Background: under a server shroud's flat plate, air for eight memory modules must be kept apart from the air for the processor on each side. This part makes both boundaries.

Datum: plate's front edge x 0, centreline y 0, plate underside z 0; mm.
- Board at z −37; the part also props the plate there.
- Modules at 9.4 pitch, centred on y 0, x 19 to 153. Heat sinks begin at y ±39, x 71 to 171.
- Plate pins, 1.6 long: Ø2.5 at (65, 0) and Ø3.5 at (135, 0).
- Cables 9 high cross the board at x 26 to 33.
- Some boards have tall parts on the boundaries ahead of x 38.75 or beyond x 158.75. Staff clear them by hand, without tools.
- Up to 30 Pa between lanes; must yield if it touches a component.
- V-0, non-conducting, 85 °C. Quantity: 10,000 a year.

Walls that yield to components and tear by hand want film, not a moulding. V0 polycarbonate film of 0.5 mm is die-cut flat and folded into a web with two walls. At 30 Pa a wall's free edge bows about 0.3 mm where the fold holds it, against 2 mm of room to the heat sink.

The channel is 74 mm wide outside. That leaves 3.6 mm from the outermost modules' centrelines to the film. The walls are 37 mm deep to stand on the board, and 24 mm deep ahead of x 39, so the cables pass.

Perforated lines at x 42 and 154 let the ends be torn off. The web and its folds run only from x 48 to 148, so those ends hang free of them. Slits are 0.5 mm wide with 1.5 mm ties.

A 3 mm hole takes the thin pin and a slot 4 mm wide the thick one; the slot's length takes up errors in pin spacing. Relief notches end each fold without a crack starter.

The part in FreeCAD (millimetres):

```python
"""Centre channel."""

import FreeCAD as App
import Part
from FreeCAD import Vector

PIN_D = (2.5, 3.5)
REAR_PIN_X = 135
FILM, FOLD_R = 0.5, 0.5
FOLD = FOLD_R + FILM
REAR, TOP, DEEP, SHALLOW = 182.5, 0.5, 37, 24
CENTRE_W = 74
WEB_REAR = 148
WEB_SETBACK = 6  # a fold begins so far behind its wall's foremost tear line
RELIEF_W, RELIEF_DEPTH = 3, 2  # at each end of a fold
FILM_PLAY = 0.5
HOLE_D, SLOT_W, SLOT_L = PIN_D[0] + FILM_PLAY, PIN_D[1] + FILM_PLAY, 5.5
TEAR_TOP, SLIT_W, SLIT_PITCH, TIE = 4, 0.5, 7, 1.5  # tear lines are perforated, since this shop's die has no scoring rule
CHAMFERED = [(REAR, TOP, 2.5), (REAR, DEEP - 8.5, 5), (REAR - 6, DEEP, 5)]
INNER_WALL = dict(edge=[*CHAMFERED, (39, DEEP, 1.5), (39, SHALLOW, 1), (15, SHALLOW, 1.5), (15, TOP, 1.5)],
                  tears=[(42, SHALLOW), (101, DEEP), (154, DEEP), (178, DEEP - 3)])
CENTRE_CHANNEL = dict(width=CENTRE_W, wall=INNER_WALL, pin_x=65, pin_y=0)


def fold_start(wall):
    return wall["tears"][0][0] + WEB_SETBACK


def wall_corners(wall):
    """A wall's whole edge, from the rear end of its fold round to the front end, with a relief notch at each."""
    rear, front = ([(x, FOLD, 0), (x, RELIEF_DEPTH, 0.5), (x + out, RELIEF_DEPTH, 0.5), (x + out, TOP, 0.5)]
                   for x, out in ((WEB_REAR, RELIEF_W), (fold_start(wall), -RELIEF_W)))
    return [*rear, *wall["edge"], *reversed(front)]


def slits(wall):
    """The slits of a wall's tear lines as (x, depth of the upper end, depth of the lower end)."""
    for x, depth in wall["tears"]:
        count = round((depth - TEAR_TOP) / SLIT_PITCH)
        pitch = (depth - TEAR_TOP) / count
        for k in range(count):
            yield x, TEAR_TOP + k * pitch, TEAR_TOP + (k + 1) * pitch - TIE


def make_slot(tip1, tip2, width, extrusion):
    """A round-ended slot from tip to tip, as a solid to cut away."""
    along = (tip2 - tip1).normalize() * (width / 2)
    side = along.cross(extrusion).normalize() * (width / 2)
    c1, c2 = tip1 + along, tip2 - along
    outline = [
        Part.LineSegment(c1 + side, c2 + side),
        Part.Arc(c2 + side, tip2, c2 - side),
        Part.LineSegment(c2 - side, c1 - side),
        Part.Arc(c1 - side, tip1, c1 + side),
    ]
    return Part.Face(Part.Wire([curve.toShape() for curve in outline])).extrude(extrusion)


def film_wall(wall):
    """One wall about the plane y = 0 with its fold, for the +y side of a web."""
    corners = wall_corners(wall)
    points = [Vector(x, -FILM / 2, -depth) for x, depth, _ in corners]
    part = Part.Face(Part.makePolygon(points + points[:1])).extrude(Vector(0, FILM, 0))
    for x, depth, radius in corners:
        if radius:
            corner = Vector(x, 0, -depth)
            edge = min(part.Edges, key=lambda e: e.CenterOfMass.distanceToPoint(corner))
            part = part.makeFillet(radius, [edge])
    part = part.cut([
        make_slot(Vector(x, -FILM, -upper), Vector(x, -FILM, -lower), SLIT_W, Vector(0, 2 * FILM, 0))
        for x, upper, lower in slits(wall)
    ])

    # Fold
    start = fold_start(wall)
    axis_y = -(FOLD_R + FILM / 2)
    fold = Part.makePlane(WEB_REAR - start, FILM, Vector(start, -FILM / 2, -FOLD)).revolve(
        Vector(0, axis_y, -FOLD), Vector(1, 0, 0), 90)
    return part.fuse(fold)


def make_channel(width, wall, pin_x, pin_y):
    """Two walls folded down from one web, whose top face is z = 0."""
    flat = width / 2 - FOLD
    start = fold_start(wall)
    web = Part.makeBox(WEB_REAR - start, 2 * flat, FILM, Vector(start, -flat, -FILM))
    hole = Part.makeCylinder(HOLE_D / 2, 3 * FILM, Vector(pin_x, pin_y, -2 * FILM))
    slot = make_slot(Vector(REAR_PIN_X - SLOT_L / 2, pin_y, -2 * FILM),
                     Vector(REAR_PIN_X + SLOT_L / 2, pin_y, -2 * FILM),
                     SLOT_W, Vector(0, 0, 3 * FILM))
    web = web.cut([hole, slot])
    side_wall = film_wall(wall)
    other_wall = side_wall.mirror(Vector(0, 0, 0), Vector(0, 1, 0))
    offset = Vector(0, (width - FILM) / 2, 0)
    return web.fuse([side_wall.translated(offset), other_wall.translated(-offset)]).removeSplitter()


result = make_channel(**CENTRE_CHANNEL)
Part.show(result)
```
